Between a harvester head's folding hinge and its saw box, hoses lie open to falling stems. A skin is needed over them, 40 a year. Distances run from the hinge axis: across, rearward and up. A cross wall at 245 mm carries the skin and has two 64 mm hose holes, at (±62, 132). The saw box begins at 350 mm. Its roof edge is at 185 mm up, from 130 mm left to 105 mm right, with an 18 mm bend on the left down to (-200, 105). On the right, the box's sloping side starts at 291 mm and passes 163 mm out at 105 mm up; above that, its front edge slants back to the roof's right corner at 350 mm. Stems must be able to slide over the joint without catching.

A stem that slides along the back would catch on any step, so the skin flares until its top meets the saw box's roof flush. It starts 156 mm wide at 215 mm from the hinge and reaches the roof's full 235 mm at the box.

It is one 6 mm sheet of S355, cut by laser and bent twice. The bends have the roof's 18 mm radius, so the rounded left edge runs on across the weld. A flange falls 80 mm on each side, which covers the hose holes down to 105 mm.

The two flanges differ because the box does. The left one runs back to the roof's bent edge. The right one is mitred, since the box's sloping side already begins at 291 mm. Both stop 2 mm short, which leaves a gap for the weld to fill.

The front edge stands 30 mm ahead of the cross wall and shelters the hoses where they enter.

The part in FreeCAD (millimetres):

```python
"""Frame back. Its top lies flush with the saw box's roof; its flanges stop short of the roof and the flank, for the weld."""

import math
import FreeCAD as App
import Part
from FreeCAD import Vector

BELLY_W = -89
ROOF_W = 185
BACK_COVER_Y = 215
BACK_COVER_HALF = 78
ROOF_BEND = 18
SAW_BOX_Y = 350
SKIN_T = 6
SAW_BOX = [(322, -492), (432, -450), (455, -345), (427, -260), (105, ROOF_W), (-130, ROOF_W), (-200, 105), (-200, -30), (-165, BELLY_W), (137, BELLY_W)]
TOE_Y = 291


def clipped(corners, origin, way):
    """The part of a polygon that lies behind the plane through origin."""
    kept = []
    for a, b in zip(corners, corners[1:] + corners[:1]):
        here, there = (a - origin).dot(way), (b - origin).dot(way)
        if here <= 0:
            kept.append(a)
        if here * there < 0:
            kept.append(a + (b - a) * (here / (here - there)))
    return kept


def sides(facet):
    return list(zip(facet, facet[1:] + facet[:1]))


def normal(facet):
    total = Vector()
    for a, b in sides(facet):
        total = total + a.cross(b)
    return total.normalize()


def polygon_face(corners):
    return Part.Face(Part.makePolygon(corners + corners[:1]))


def folded(facets, thickness, radius, relief=0):
    """Sheet metal on the brake. The facets lie on one face of the sheet and share the corners of their folds, each with an earlier facet; the
    metal lies on the side from which the first runs anticlockwise. Where flanges meet, a seam stays open for the weld."""
    facets = [[Vector(*corner) for corner in facet] for facet in facets]
    trims, folds = [[] for _ in facets], []
    for child in range(1, len(facets)):
        shared = [(k, a, b) for k in range(child) for a, b in sides(facets[k]) if a in facets[child] and b in facets[child]]
        parent, a, b = shared[0]
        if (a, b) in sides(facets[child]):
            facets[child].reverse()
        for k, a, b in shared:
            along, up = (b - a).normalize(), normal(facets[k])
            out, onward = along.cross(up), along.cross(normal(facets[child]))
            angle, inward = out.getAngle(onward), onward.dot(up) > 0
            reach = radius + (thickness if inward else 0)
            setback = reach * math.tan(angle / 2) if k == parent else 0.5
            trims[k].append((a - out * setback, out))
            trims[child].append((a + onward * setback, onward * -1))
            if k == parent:
                folds.append((k, child, a - out * setback, a + onward * setback, along, up, angle, reach * (1 if inward else -1)))
    flats = []
    for facet, cuts in zip(facets, trims):
        flat = facet
        for origin, way in cuts:
            flat = clipped(flat, origin, way)
        flats.append(flat)
    solids = [polygon_face(flat).extrude(normal(facet) * thickness) for flat, facet in zip(flats, facets)]
    for parent, child, start, end, along, up, angle, reach in folds:
        ends = [[along.dot(p - line) for p in flats[k] if (p - line).cross(along).Length < 1e-6] for k, line in ((parent, start), (child, end))]
        # distances along the fold are measured from its start
        a = start + along * (max(map(min, ends)) + relief)
        b = start + along * (min(map(max, ends)) - relief)
        section = polygon_face([a, b, b + up * thickness, a + up * thickness])
        solids.append(section.revolve(start + up * reach, along * (-1 if reach > 0 else 1), math.degrees(angle)))
    return solids[0].fuse(solids[1:]).removeSplitter()


EAVES = SAW_BOX[6][1]


def flank_x(height):
    (x0, z0), (x1, z1) = SAW_BOX[3:5]
    return x0 + (x1 - x0) * (height - z0) / (z1 - z0)


def back_section(y):
    """The outside of the frame's back at y, from the right eaves over the top to the left."""
    def along(x, front):
        return front + (x - front) * (y - BACK_COVER_Y) / (SAW_BOX_Y - BACK_COVER_Y)
    right, left = along(SAW_BOX[4][0], BACK_COVER_HALF), along(SAW_BOX[5][0], -BACK_COVER_HALF)
    mitre = flank_x(EAVES) - BACK_COVER_HALF - (SAW_BOX[4][0] - BACK_COVER_HALF) * (TOE_Y - BACK_COVER_Y) / (SAW_BOX_Y - BACK_COVER_Y)
    return [(right + mitre, EAVES), (right, ROOF_W), (left, ROOF_W), (left + SAW_BOX[6][0] - SAW_BOX[5][0], EAVES)]


front, mitre, rear = ([(x, y, w) for x, w in back_section(y)] for y in (BACK_COVER_Y, TOE_Y - 2, SAW_BOX_Y - 2))
top = [front[2], rear[2], (SAW_BOX[5][0], SAW_BOX_Y, ROOF_W), (SAW_BOX[4][0], SAW_BOX_Y, ROOF_W), rear[1], front[1]]
back = folded([top, [front[1], rear[1], mitre[0], front[0]], [front[2], rear[2], rear[3], front[3]]], SKIN_T, ROOF_BEND)

result = back
Part.show(result)
```
